Design the insert that stands a 12.5 x 12.5 x 45 mm cuvette upright in a spectrophotometer's plain well; 5,000 are needed a year, at 20 g or less, and users lift it out with a pinch of up to 20 N. From the well's floor and centre, the well is a slot 12.8 mm wide (12.65 to 13) and 53.5 long, widened to 25.4 round in the middle, under a recess of 53.5 x 43, corners R14.5, with its ledge at 32.7; along the slot runs a 6 mm beam at 9.7, which must meet the cuvette 8.5 above its base, or in a sister model a 2.5 mm beam at 16.2. The cuvette must return to the same place across the beam and come out one-handed without lifting the insert, which also shades the well, drains spills and survives 70% ethanol wipes at 0 to 50 °C.

Two springs are needed, one for the cuvette and a stronger one for the well, and at this volume both can be moulded into a single piece of black ABS.

A tongue 7 mm wide and 1 thick presses the cuvette on two ribs with about 0.5 N. Two legs in the far wall, bent 0.6 mm by the slot, press the near pads on its other side. Their friction, about 1.9 N, is six times the cuvette's drag.

The seat is 1.2 mm thick and rests on the well's floor, which puts the cuvette at the beam's height. Windows and end slots reach 17.8 mm, past the upper beam's edge at 17.45, and open downward so that the mould's core can leave them.

The 52.5 x 42 mm flange fills the recess with 0.5 mm to spare and sits 0.3 above its ledge. Two curved tabs, 2.8 mm thick at the root, carry grip ribs above the cuvette's top.

CAD program (FreeCAD, mm):

```python
"""Adapter."""

import FreeCAD as App
import Part
from FreeCAD import Vector
from math import atan2, copysign, cos, radians, sin, tan

FIT_DRAFT, DRAFT, SHUT_DRAFT = 0.5, 1, 3  # guides and deep cores; plain faces; the rim, the arrow and shut-offs
WELL_W = 12.8
FLANGE_L, FLANGE_W, FLANGE_T, FLANGE_R, RIM_R = 52.5, 42, 2.5, 14, 0.4
ARROW_X, ARROW_R, ARROW_H = 22.3, 3.3, 0.3
GATE_W, GATE_H, GATE_STUB = 3, 1.4, 0.15
BODY_L, BODY_W, BODY_H, WALL, EDGE_R, LEAD_IN = 51.4, 11.9, 33, 1.2, 0.6, 0.5
MIDDLE_D, MIDDLE_W = 25, 17.4  # for the well's widening, 25.4 round
SHOULDER_L, PAD_X, PAD_L, PAD_R = 27.6, 20, 6.4, 1.2
PAD_W = WELL_W - 0.2  # pads and shoulders slide in the slot
FIN_X, FIN_T, FIN_Y, FIN_LEAD = 4.4, 1.2, 11.2, 1.2
SLOT_H, NOTCH_W, NOTCH_H, NOTCH_Y = 17.8, 3.2, 1.5, 4.5
INSIDE_R = 0.6
FLARE, FLARE_L = 3.3, 2.3  # the tunnels widen at the socket, to core out its corners
LEG_X, LEG_L = 15.3, 20  # the slit that frees a leg
BEAD_Z, BEAD_R, BEAD_W = 3.8, 5, 3.6
LEG_PRELOAD = 0.6
CUVETTE = 12.5
MOUTH, BEVEL, GUIDE_MOUTH, GUIDE_BEVEL, GUIDE_SUNK = 14, 0.9, 13.5, 0.5, 0.2
LAND_W, LAND_FLANK = 1.7, 20  # a land's step is sloped, so that a twisted cuvette can't drop behind it
RIB_X, RIB_R = 3.5, 0.3
GUIDE, GUIDE_H = 12.65, 30  # between the lands at the seat; height of the close fit, for 0.8 degrees of lean at most
SEAT = WALL  # the floor lies on the well's floor
CROSS_X = 8.2  # outer face of the socket's cross walls
WINDOW_W = 9.2  # at the foot, for a beam 8.5 or 15 above the seat; the cores shut on each other along its sides
TONGUE_W, ROOT_Z, SLIT = 7, 31.5, 1.5
TONGUE_T, TONGUE_TAPER, ROOT_R, SLIT_FLARE = 1, 1.5, 0.6, 22
CREST_Z, CREST_R, RAMP_L, LEAD_OUT = 15.6, 8, 10, 2.2  # its crest, and the lengths above and below it
PRELOAD = 0.6
TAB_Y, TAB_ARC_R, TAB_W, TAB_T, TAB_H, TAB_TAPER = 15.7, 15.3, 17, 2.8, 24.7, 1.5
TAB_CORNER_R, TAB_EDGE_R, TAB_ROOT_R = 4, 0.8, 1
GRIPS, GRIP_Z, GRIP_PITCH, GRIP_ARC = 4, 13, 3, 50
GRIP_R, GRIP_H = 0.5, 0.2

# Drawing planes: the turn from XY, and the axis along which their sections are placed
X, Y, Z = Vector(1, 0, 0), Vector(0, 1, 0), Vector(0, 0, 1)
XY = (App.Rotation(), Z)
XZ = (App.Rotation(X, 90), Y)
YZ = (App.Rotation(Vector(1, 1, 1), 120), X)


def lean(height, angle):
    return height * tan(radians(angle))


def socket_half(z):
    return MOUTH / 2 - lean(THROAT - z, DRAFT)


TOP = BODY_H + FLANGE_T
THROAT, BODY_TOP = TOP - BEVEL, BODY_H + FLANGE_T / 2
TIP_Z, KNEE_Z = CREST_Z - LEAD_OUT, CREST_Z + RAMP_L
ROOT_Y, CREST_Y = socket_half(ROOT_Z), CUVETTE / 2 - lean(CREST_Z - SEAT, FIT_DRAFT) - PRELOAD
SILL_Y = CREST_Y - lean(CREST_Z - SEAT, FIT_DRAFT)
BEAD_Y = WELL_W - PAD_W / 2 + LEG_PRELOAD
SLIDE_Y = (BODY_W - EDGE_R) / 2


def outline(corners, inset=0):
    """A closed wire in XY. Corners are (x, y) or (x, y, fillet radius), anticlockwise; inset moves all sides inward."""
    points = [Vector(x, y, 0) for x, y, *_ in corners]
    rounds = []
    for i, point in enumerate(points):
        a = (point - points[i - 1]).normalize()
        b = (points[(i + 1) % len(points)] - point).normalize()
        turn = atan2(a.cross(b).z, a.dot(b))
        corner = point + (b - a) * (inset / sin(turn))
        radius = sum(corners[i][2:])
        if radius:
            radius -= copysign(inset, turn)
        reach = radius * tan(abs(turn) / 2)
        middle = corner + (b - a).normalize() * (radius / cos(turn / 2) - radius)
        rounds.append((corner - a * reach, middle, corner + b * reach))
    edges = []
    for i, (start, middle, end) in enumerate(rounds):
        edges.append(Part.LineSegment(rounds[i - 1][2], start).toShape())
        if start.distanceToPoint(end) > 1e-6:
            edges.append(Part.Arc(start, middle, end).toShape())
    return Part.Wire(edges)


def rectangle(x1, y1, x2, y2, radius=0):
    return [(x1, y1, radius), (x2, y1, radius), (x2, y2, radius), (x1, y2, radius)]


def section(corners, plane, at, inset=0):
    rotation, axis = plane
    wire = outline(corners, inset)
    wire.Placement = App.Placement(axis * at, rotation)
    return wire


def prism(corners, plane, start, end):
    return Part.Face(section(corners, plane, start)).extrude(plane[1] * (end - start))


def tapered(corners, plane, start, end, draft):
    """A prism that narrows toward its end."""
    inset = lean(end - start, draft)
    return Part.makeLoft([section(corners, plane, start), section(corners, plane, end, inset)], True, True)


def mirrored(shapes, normal):
    """The shapes and their mirror images."""
    return shapes + [shape.mirror(Vector(0, 0, 0), normal) for shape in shapes]


def body():
    """The solid body: a round middle with flats for the well's widening, narrow ends and pads for its slot."""
    foot, head = BODY_L / 2, BODY_L / 2 + lean(BODY_TOP, FIT_DRAFT)
    block = prism([(-foot, 0), (foot, 0), (head, BODY_TOP), (-head, BODY_TOP)], XZ, -BODY_W / 2, BODY_W / 2)
    block = block.makeFillet(EDGE_R, [e for e in block.Edges if abs(e.CenterOfMass.z - BODY_TOP / 2) < 1])

    middle = Part.makeCylinder(MIDDLE_D / 2, BODY_TOP)
    middle = middle.common(Part.makeBox(BODY_L, MIDDLE_W, BODY_TOP, Vector(-BODY_L / 2, -MIDDLE_W / 2, 0)))
    middle = middle.makeFillet(PAD_R, [e for e in middle.Edges if abs(e.CenterOfMass.z - BODY_TOP / 2) < 1
                                       and abs(e.CenterOfMass.y) > BODY_W / 2])

    shoulders = prism(rectangle(-SHOULDER_L / 2, -PAD_W / 2, SHOULDER_L / 2, PAD_W / 2, PAD_R), XY, 0, BODY_TOP)
    pad = prism(rectangle(PAD_X - PAD_L / 2, -PAD_W / 2, PAD_X + PAD_L / 2, 0, PAD_R), XY, 0, BODY_TOP)
    block = block.multiFuse([middle, shoulders] + mirrored([pad], X)).removeSplitter()
    return block.makeChamfer(LEAD_IN, [e for e in block.Edges if e.CenterOfMass.z < 0.001])


def socket_room():
    """The square socket and its bevel, down to the seat."""
    seat, throat, top = socket_half(SEAT), MOUTH / 2, MOUTH / 2 + BEVEL
    side = [(-seat, SEAT), (seat, SEAT), (throat, THROAT), (top, TOP), (-top, TOP), (-throat, THROAT)]
    return prism(side, XZ, -MOUTH, MOUTH).common(prism(side, YZ, -MOUTH, MOUTH))


def guide_levels(half):
    """Height and distance from the axis of a guide: the close fit, a ramp, a steep bevel, and its run-out in the mouth."""
    return [(SEAT, half), (SEAT + GUIDE_H, half + lean(GUIDE_H, FIT_DRAFT)), (THROAT, GUIDE_MOUTH / 2),
            (TOP - GUIDE_SUNK, GUIDE_MOUTH / 2 + GUIDE_BEVEL), (TOP - GUIDE_SUNK / 4, MOUTH / 2 + BEVEL)]


def guides():
    edge, corner = MOUTH / 2 - LAND_W, MOUTH / 2 + BEVEL
    # Four lands touch the cuvette's edges, never its windows
    levels = []
    for z, half in guide_levels(GUIDE / 2):
        levels.append(section([(half, corner), (half, edge), (half + BEVEL, edge - lean(BEVEL, 90 - LAND_FLANK)),
                               (half + BEVEL, corner)], XY, z))
    lands = mirrored([Part.makeLoft(levels, True, True)], Y)
    # Two datum ribs, of round-crested V section, face the tongue
    levels = []
    for z, half in guide_levels(CUVETTE / 2):
        crest = RIB_R - half
        base = crest - lean(WALL / 2, 60)
        levels.append(section([(RIB_X - WALL / 2, base), (RIB_X + WALL / 2, base), (RIB_X, crest, RIB_R)], XY, z))
    rib = Part.makeLoft(levels, True, True)
    return mirrored(lands + [rib], X)


def windows():
    # The beam's way through both cross walls, open below
    inner, outer = socket_half(SLOT_H), CROSS_X + WALL
    shut = lean(SLOT_H, SHUT_DRAFT)
    foot = section(rectangle(inner - shut, -WINDOW_W / 2, outer, WINDOW_W / 2), XY, 0)
    head = section(rectangle(inner, shut - WINDOW_W / 2, outer, WINDOW_W / 2 - shut), XY, SLOT_H)
    return mirrored([Part.makeLoft([foot, head], True, True)], X)


def notch():
    """Drains the socket through the foot of the near wall."""
    y = -NOTCH_Y - NOTCH_W / 2
    levels = []
    for z in (0, NOTCH_H):
        r = NOTCH_W / 2 - lean(z, SHUT_DRAFT)
        end = Part.Arc(Vector(r, y, z), Vector(0, y + r, z), Vector(-r, y, z)).toShape()
        sides = Part.makePolygon([Vector(-r, y, z), Vector(-r, -MIDDLE_W, z), Vector(r, -MIDDLE_W, z), Vector(r, y, z)])
        levels.append(Part.Wire([end] + sides.Edges))
    return Part.makeLoft(levels, True, True)


def tongue_slab(thickness):
    """The tongue's face and what lies behind it: flush with the wall, a ramp to the round crest, then a lead-out.
    Bent by a cuvette, the lead-out leans away, so the mould's split line at its end touches nothing."""
    face = [(socket_half(BODY_H), BODY_H, 0), (socket_half(KNEE_Z), KNEE_Z, CREST_R), (CREST_Y, CREST_Z, CREST_R),
            (SILL_Y - lean(SEAT, FIT_DRAFT), 0, 0)]
    return prism(face + [(y + thickness, z, r) for y, z, r in face[::-1]], YZ, -MOUTH, MOUTH)


def tongue_room():
    """The opening in the far wall in which the tongue hangs; it tapers with the tongue, and flares outward."""
    ends = []
    for y in (SILL_Y - WALL, MIDDLE_D / 2):
        head = TONGUE_W / 2 + SLIT + lean(y - ROOT_Y, SLIT_FLARE)
        bottom, top = SEAT - lean(y - SILL_Y, DRAFT), ROOT_Z + lean(y - SILL_Y, DRAFT)
        foot = head - lean(top - bottom, TONGUE_TAPER)
        ends.append(section([(-foot, bottom), (foot, bottom), (head, top), (-head, top)], XZ, y))
    room = Part.makeLoft(ends, True, True)
    room = room.makeFillet(ROOT_R, [e for e in room.Edges if ROOT_Y < e.CenterOfMass.y < MIDDLE_W / 2])
    return room.common(tongue_slab(MIDDLE_D / 2))


def tongue():
    """Hangs under the flange; its crest presses the cuvette on the datum ribs."""
    head = TONGUE_W / 2
    tip = head - lean(BODY_H - TIP_Z, TONGUE_TAPER)
    leaf = tapered([(-tip, TIP_Z, WALL), (tip, TIP_Z, WALL), (head, BODY_H), (-head, BODY_H)],
                   XZ, SILL_Y, SILL_Y + MOUTH / 2, DRAFT)
    return leaf.common(tongue_slab(TONGUE_T))


def tab():
    """The finger tab on the +y side, hollow side outward, with its grip ribs."""
    centre = Vector(0, TAB_Y + TAB_ARC_R, TOP)
    foot, head = TAB_T / 2, TAB_T / 2 - lean(TAB_H + 1, DRAFT)
    profile = Part.Face(outline([(TAB_ARC_R - foot, 0), (TAB_ARC_R + foot, 0),
                                 (TAB_ARC_R + head, TAB_H + 1), (TAB_ARC_R - head, TAB_H + 1)]))
    profile.Placement = App.Placement(centre, App.Rotation(Z, 180) * XZ[0])
    blade = profile.revolve(centre, Z, 180)

    foot, head = TAB_W / 2, TAB_W / 2 - lean(TAB_H, TAB_TAPER)
    blade = blade.common(prism([(-foot, TOP), (foot, TOP), (head, TOP + TAB_H, TAB_CORNER_R),
                                (-head, TOP + TAB_H, TAB_CORNER_R)], XZ, 0, FLANGE_W))
    blade = blade.makeFillet(TAB_EDGE_R, [e for f in blade.Faces if isinstance(f.Surface, Part.Cone)
                                          for e in f.Edges if e.CenterOfMass.z > TOP + 1])
    grips = []
    for k in range(GRIPS):
        z = GRIP_Z + k * GRIP_PITCH
        r = TAB_ARC_R - TAB_T / 2 + lean(z, DRAFT) + GRIP_R - GRIP_H
        disc = Part.Face(Part.Wire(Part.makeCircle(GRIP_R, Vector(r, z, 0))))
        disc.Placement = App.Placement(centre, App.Rotation(Z, 270 - GRIP_ARC / 2) * XZ[0])
        grip = disc.revolve(centre, Z, GRIP_ARC)
        grips.append(grip.makeFillet(RIM_R, [e for f in grip.Faces if isinstance(f.Surface, Part.Plane) for e in f.Edges]))
    return blade.multiFuse(grips)


def locating_fin():
    """Reaches from the near flat toward the well's round wall; its foot is a lead-in. Only the arrow sets the way round."""
    wall_y = LEAD_IN - MIDDLE_W / 2
    proud = FIN_Y + wall_y
    tip, root = FIN_T / 2, FIN_T / 2 + lean(proud, DRAFT)
    fin = prism([(FIN_X - tip, -FIN_Y, RIM_R), (FIN_X + tip, -FIN_Y, RIM_R), (FIN_X + root, wall_y), (FIN_X - root, wall_y)],
                XY, 0, BODY_TOP)
    return fin.cut(prism([(wall_y - 2 * proud, -FIN_LEAD), (wall_y + proud, -FIN_LEAD), (wall_y - 2 * proud, 2 * FIN_LEAD)],
                         YZ, 0, 2 * FIN_X))


def beads():
    """One at the foot of each far leg; its round face is its lead-in."""
    root, tip = BEAD_W / 2, BEAD_W / 2 - lean(BEAD_R, SHUT_DRAFT)
    y = BODY_W / 2
    bead = prism([(PAD_X - root, y), (PAD_X + root, y), (PAD_X + tip, y + BEAD_R), (PAD_X - tip, y + BEAD_R)],
                 XY, 0, 2 * BEAD_R)
    bead = bead.common(Part.makeCylinder(BEAD_R, BODY_L, Vector(-BODY_L / 2, BEAD_Y - BEAD_R, BEAD_Z), X))
    return mirrored([bead], X)


def tunnels():
    # Light tunnels from the ends to the socket, cored from below
    width = BODY_W - 2 * WALL
    side = [(CROSS_X, width / 2 + FLARE), (CROSS_X + FLARE_L, width / 2), (BODY_L / 2 - WALL, width / 2)]
    plan = [(x, -y, INSIDE_R) for x, y in side] + [(x, y, INSIDE_R) for x, y in side[::-1]]
    room = tapered(plan, XY, 0, BODY_H, FIT_DRAFT)
    room = room.makeFillet(INSIDE_R / 3, [e for e in room.Edges if e.CenterOfMass.z > BODY_H - 0.001])

    foot, head = width / 2, width / 2 - lean(SLOT_H, FIT_DRAFT)
    slot = prism([(-foot, 0), (foot, 0), (head, SLOT_H, INSIDE_R), (-head, SLOT_H, INSIDE_R)],
                 YZ, BODY_L / 2 - 2 * WALL, BODY_L / 2 + 2 * WALL)
    # A round-ended slit frees the far leg
    foot, head = SLIT / 2 + lean(LEG_L, FIT_DRAFT), SLIT / 2
    slit = prism([(LEG_X - foot, 0), (LEG_X + foot, 0), (LEG_X + head, LEG_L, INSIDE_R), (LEG_X - head, LEG_L, INSIDE_R)],
                 XZ, 0, PAD_W / 2)
    return mirrored([room, slot, slit], X)


# Flange with its tabs, index arrow and gate scar
adapter = tapered(rectangle(-FLANGE_L / 2, -FLANGE_W / 2, FLANGE_L / 2, FLANGE_W / 2, FLANGE_R), XY, BODY_H, TOP, SHUT_DRAFT)
adapter = adapter.makeFillet(RIM_R, [e for e in adapter.Edges if e.CenterOfMass.z > TOP - 0.001])
low = BODY_H - lean(SLIDE_Y, FIT_DRAFT)
underside = prism([(0, low), (FLANGE_W, low), (FLANGE_W, BODY_H + lean(FLANGE_W - SLIDE_Y, FIT_DRAFT))],
                  YZ, -FLANGE_L, FLANGE_L)
adapter = adapter.cut(mirrored([underside], Y))
blade = tab()
adapter = adapter.multiFuse([blade, blade.rotated(Vector(0, 0, 0), Z, 180)]).removeSplitter()
deck = [f for f in adapter.Faces if abs(f.CenterOfMass.z - TOP) < 0.001][0]
adapter = adapter.makeFillet(TAB_ROOT_R, [e for w in deck.Wires if not w.isSame(deck.OuterWire) for e in w.Edges])
arrow = tapered([(ARROW_X + ARROW_R * cos(radians(a)), ARROW_R * sin(radians(a)), RIM_R) for a in (0, 120, 240)],
                XY, TOP, TOP + ARROW_H, SHUT_DRAFT)
gate_x = -FLANGE_L / 2 - GATE_STUB
gate = tapered(rectangle(gate_x, -GATE_W / 2, gate_x + WALL, GATE_W / 2), XY, BODY_H, BODY_H + GATE_H, DRAFT)

# Body, hollow toward both ends; the fin is rounded into the flange, where a pinch pulls on it
adapter = adapter.multiFuse([arrow, gate, body(), locating_fin()] + beads()).removeSplitter()
fin_root = [e for e in adapter.Edges if BODY_H < e.CenterOfMass.z < BODY_TOP
            and -FIN_Y - 1 < e.CenterOfMass.y < -MIDDLE_W / 2 - 1 and 0 < e.CenterOfMass.x < 2 * FIN_X]
adapter = adapter.makeFillet(INSIDE_R, fin_root)
adapter = adapter.cut(tunnels())

# Socket, and the tongue with its root rounded
adapter = adapter.cut(socket_room())
adapter = adapter.multiFuse(guides()).removeSplitter()
adapter = adapter.cut(windows() + [notch(), tongue_room()])
adapter = adapter.fuse(tongue()).removeSplitter()
root = [e for e in adapter.Edges if ROOT_Z < e.CenterOfMass.z < ROOT_Z + ROOT_R
        and ROOT_Y + ROOT_R / 2 < e.CenterOfMass.y < ROOT_Y + TONGUE_T + ROOT_R / 2
        and abs(e.CenterOfMass.x) < TONGUE_W / 2]
adapter = adapter.makeFillet(ROOT_R, root)

result = adapter
Part.show(result)
```
